An air cylinder that tips film rolls hangs by its rear eye inside a narrow steel leg. Design the pin that it hangs on.

Distances run inward from the leg's outer face.
- Supports, all reamed 20 mm in line: from 0 to 83.2 mm, and from 144.8 to 185 mm.
- The cylinder's bushed eye, 60 mm wide with a 20 mm bore, lies between 84 and 144 mm.
- Load: 4.7 kN across the pin, with a few degrees of swing at each tilt.
- It goes in and comes out from the outer face only, where a flat cap with a central M8 screw will hold it.
- Beyond the inner face the space is open.
- Two per machine, 80 a year.

Bending between the supports is the test. The eye spreads 4.7 kN over 60 mm and the supports begin 0.8 mm from it, so the moment is about 4,700 x (61.6 / 4 - 60 / 8) = 37,100 N mm, or 37 N m. On a 20 mm pin that is 47 MPa, far below what tempered 42CrMo4 takes. The hard steel is there for the surface, which the eye's bush rubs on.

The pin is plain bright bar, ground to 19.95 mm so that it slides through all the bores. At 188 mm it stands 3 mm out of the inner face, which shows that it is fully home. A 2 mm chamfer finds the far support when it is pushed in blind.

There is no head to turn: the outer end has an M8 thread, 20 mm deep. The cap's screw holds the pin there, and a longer screw in the same thread pulls it out.

CAD program (CadQuery, mm):

```python
"""Top pin. Its threaded outer end lies on z = 0, level with the leg's outer face; inward is -z."""

import cadquery as cq

PITCH = {5: 0.8, 6: 1, 8: 1.25, 10: 1.5, 12: 1.75, 16: 2, 20: 2.5}  # ISO coarse threads
CORE = {5: 4.2, 6: 5, 8: 6.8, 10: 8.5, 12: 10.2, 16: 14, 20: 17.5}  # tap drills
LEAD = 1  # lead-in chamfer on seats, spigots and pins
PLAY = 0.05  # off a pin or spigot that slides into its hole
PIN_TAP = 20
PIN_PAST = 3
HEAD_HALF = 285
LEG_IN = 100
COVER_W = HEAD_HALF - LEG_IN
TILT_PIN_D = 20

d = TILT_PIN_D
length = COVER_W + PIN_PAST
screw = 8

pin = (
    cq.Workplane("XY")
    .circle((d - PLAY) / 2)
    .extrude(-length)
    .faces("<Z").edges().chamfer(2 * LEAD)
    .faces(">Z").edges().chamfer(0.5)
)

# Blind thread, drilled three pitches deeper
pin = (
    pin.faces(">Z")
    .workplane(origin=(0, 0, 0))
    .cboreHole(CORE[screw], screw, PIN_TAP, PIN_TAP + 3 * PITCH[screw])
)

result = pin
```
